Design the door under a toy robot that keeps children from the battery and opens with one screwdriver. In mm from the desk under the body's centre (y back, z up): the floor's underside is at z 4, and the door seats upward against a face at z 7.4. It covers a cell bay 71 x 19.6 centred on y 15.6, and a plug well 32 wide that runs forward from it to y -1.3. Behind the bay are two slots, 8.4 wide, at x -17 and 17, from y 27.3 to 30, over lips whose tops are at z 5.7. A brass M2 insert waits at x 0, y -5.8, for a captive screw with a 1.6 high head and a 5 mm keeper washer. The recess leaves 2.6 for sliding. In a 0.75 m fall the 48 g cell presses on the door with about 70 N. Yearly need: 30,000.

One screw is allowed, so the other edge must hold itself. Two tongues, 8 wide, reach 2.2 into the slots; the door lifts in, slides back over the lips, and the screw locks it.

It is a flat ABS moulding 1.6 thick, from z 5.8 to 7.4. The screw's head then ends at z 4.2, just inside the underside. The main plate is 75 x 22.8 and overlaps the bay by at least 1.2 all round. A 35.6 wide step covers the well, and a 9 wide tab carries the 2.3 screw hole.

Of the cell's 70 N, about 26 go to the screw and 22 to each tongue. Across the cell's line that bends the plate with 26 x 21.4 = 560 N mm, or 17 MPa over its 75 width. At the small tab it is about 20. ABS bears that without ribs, so the inside stays flat for the cell to lie close.

The part in OpenSCAD (millimetres):

```openscad
// Battery door.

$fn = 96;

CLEAR = 2.3;
BAY_Y = 15.6;
WELL_W = 32;
WELL_FRONT = -1.3;
DOOR_Z = [5.8, 7.4];
DOOR_X = 37.5;
DOOR_Y = [4.4, 27.2];
DOOR_SLIDE = 2.6;
DOOR_SCREW = [0, -5.8];
DOOR_TONGUES = [-17, 17];
DOOR_TABS = [[WELL_W + 3.6, WELL_FRONT - 1.5], [9, DOOR_SCREW[1] - 3.8]];  // width and front edge, over the well and round the screw

module rounded_rectangle(width, height, r) {
    offset(r = r)
        square([width - 2 * r, height - 2 * r], center = true);
}

module door() {
    translate([0, 0, DOOR_Z[0]])
        linear_extrude(height = DOOR_Z[1] - DOOR_Z[0])
            difference() {
                union() {
                    translate([0, (DOOR_Y[0] + DOOR_Y[1]) / 2])
                        rounded_rectangle(2 * DOOR_X, DOOR_Y[1] - DOOR_Y[0], 2);
                    for (tab = DOOR_TABS)
                        translate([0, (tab[1] + BAY_Y) / 2])
                            rounded_rectangle(tab[0], BAY_Y - tab[1], 3);
                    for (x = DOOR_TONGUES)
                        translate([x, DOOR_Y[1]])
                            rounded_rectangle(8, 2 * DOOR_SLIDE - 0.6, 1);
                }
                translate(DOOR_SCREW)
                    circle(d = CLEAR);
            }
}

door();
```
